Turned by a handwheel, this sleeve raises a valve stem that cannot turn. Heights are from the floor of a 23.5 mm counterbore, 4 mm deep, in the underside of the yoke boss, which has an 18 mm bore 8.8 mm long above it: a 1 mm thrust washer, 23 mm outside, lies under that floor, and another on top of the bore, from 8.8 to 9.8 mm; the wheel's hub, with a 15 mm hexagonal hole, sits from 10.2 to 20.5 mm, then a 0.5 mm plate, then a 6 mm high M14 x 1 nut. The stem, at 25 HRC, has a left-hand 9 x 2 trapezoidal thread above a 10 mm shank that rises to 2.5 mm. The sleeve must enter through a window 32 mm high and 30 mm wide below the boss, and takes 7.2 kN and 18 N m; 20,000 a year.

The window decides the length: 30.5 mm, which just goes in and reaches the top of the nut. I turn the sleeve from 420 bar and harden it to 35 HRC, 10 points above the stem, so that the two do not gall.

A collar 23 mm across and 2.5 mm thick takes the closing thrust on the lower washer; its root shears at 7,200 / 140 = 51 MPa. The journal is 17.85 mm, with 0.15 mm of play because it is not ground, and has a groove for grease.

The stem thread fills the upper 17 mm. Its 214 mm² bears 34 MPa at 7.2 kN. Below it the bore is 11 mm, which takes the rising shank and holds grease.

Outside, a hexagon 14.9 mm across flats drives from the wheel, and the M14 x 1 thread takes the nut. The thinnest wall, 1.5 mm, is at that thread's relief: its 52 mm² would see 139 MPa if it carried the whole opening thrust.

The part in FreeCAD (millimetres):

```python
"""Yoke sleeve. Heights (_z) are from the pipe's axis; the brief's zero, the counterbore's floor, is at counterbore_z."""

from math import cos, radians, sin, tan
import FreeCAD as App
import Part
from FreeCAD import Vector

stem_d = 10
lead = 2
flank = 15
groove_tip = 0.7
sleeve_bore_d, sleeve_root_d = 7, 9.5
boss_top_z = 128
bearing_d = 18
counterbore_z = 118.5
washer_z = boss_top_z - 0.7  # floor of the upper washer's recess
washer_t = 1
collar_d = 23
collar_t = 2.5
journal_d, end_play, drive_af = bearing_d - 0.15, 0.4, 15  # a hexagon drives the sleeve
sleeve_z, sleeve_top_z = counterbore_z - washer_t - collar_t, 145.5
sleeve_thread_l, sleeve_clear_d = 17, stem_d + 1  # the wide bore takes the rising shank and holds grease
grease_z, grease_w, grease_depth = 121.5, 3, 0.5  # grease groove round the journal
hub_z = washer_z + washer_t + end_play
plate_top_z = 139
nut_d = 14
nut_chamfer = 0.6
drive_top_z, drive_play, nut_relief = plate_top_z - 0.5, 0.1, 1.5


def xz_wire(points):
    """A closed polygon in the XZ plane."""
    corners = [Vector(x, 0, z) for x, z in points]
    return Part.makePolygon(corners + corners[:1])


def thread_grooves(root_d, crest_d, from_z, turns):
    """The turns of the left-hand trapezoidal groove, upward from from_z."""
    over_d = crest_d + (0.4 if crest_d > root_d else -0.4)
    mouth = groove_tip + abs(over_d - root_d) * tan(radians(flank))
    helix = Part.makeHelix(lead, lead, root_d / 2, 0, True)
    profile = xz_wire([(root_d / 2, -groove_tip / 2), (over_d / 2, -mouth / 2),
                       (over_d / 2, mouth / 2), (root_d / 2, groove_tip / 2)])
    turn = Part.Wire(helix.Edges).makePipeShell([profile], True, True)
    return [turn.translated(Vector(0, 0, from_z + k * lead)) for k in range(turns)]


r, t, step_z = journal_d / 2, nut_d / 2, sleeve_top_z - sleeve_thread_l
section = xz_wire([
    (sleeve_clear_d / 2, sleeve_z), (collar_d / 2, sleeve_z), (collar_d / 2, sleeve_z + collar_t), (r, sleeve_z + collar_t),
    (r, grease_z), (r - grease_depth, grease_z), (r - grease_depth, grease_z + grease_w), (r, grease_z + grease_w),
    (r, drive_top_z), (t - nut_relief / 2, drive_top_z), (t - nut_relief / 2, drive_top_z + nut_relief),
    (t, drive_top_z + nut_relief), (t, sleeve_top_z - nut_chamfer), (t - nut_chamfer, sleeve_top_z), (sleeve_bore_d / 2, sleeve_top_z),
    (sleeve_bore_d / 2, step_z), (sleeve_clear_d / 2, step_z),
])
sleeve = Part.Face(section).revolve(Vector(0, 0, 0), Vector(0, 0, 1), 360)

corner_r = (drive_af - drive_play) / 2 / cos(radians(30))
corners = [Vector(corner_r * cos(radians(a)), corner_r * sin(radians(a)), hub_z) for a in range(0, 360, 60)]
hexagon = Part.Face(Part.makePolygon(corners + corners[:1])).extrude(Vector(0, 0, drive_top_z - hub_z))
around_hexagon = Part.makeCylinder(collar_d / 2, drive_top_z - hub_z, Vector(0, 0, hub_z)).cut(hexagon)
sleeve = sleeve.cut(around_hexagon)

turns = sleeve_thread_l // lead + 2
for groove in thread_grooves(sleeve_root_d, sleeve_bore_d, sleeve_top_z + lead - turns * lead, turns):
    sleeve = sleeve.cut(groove)

result = sleeve
Part.show(result)
```
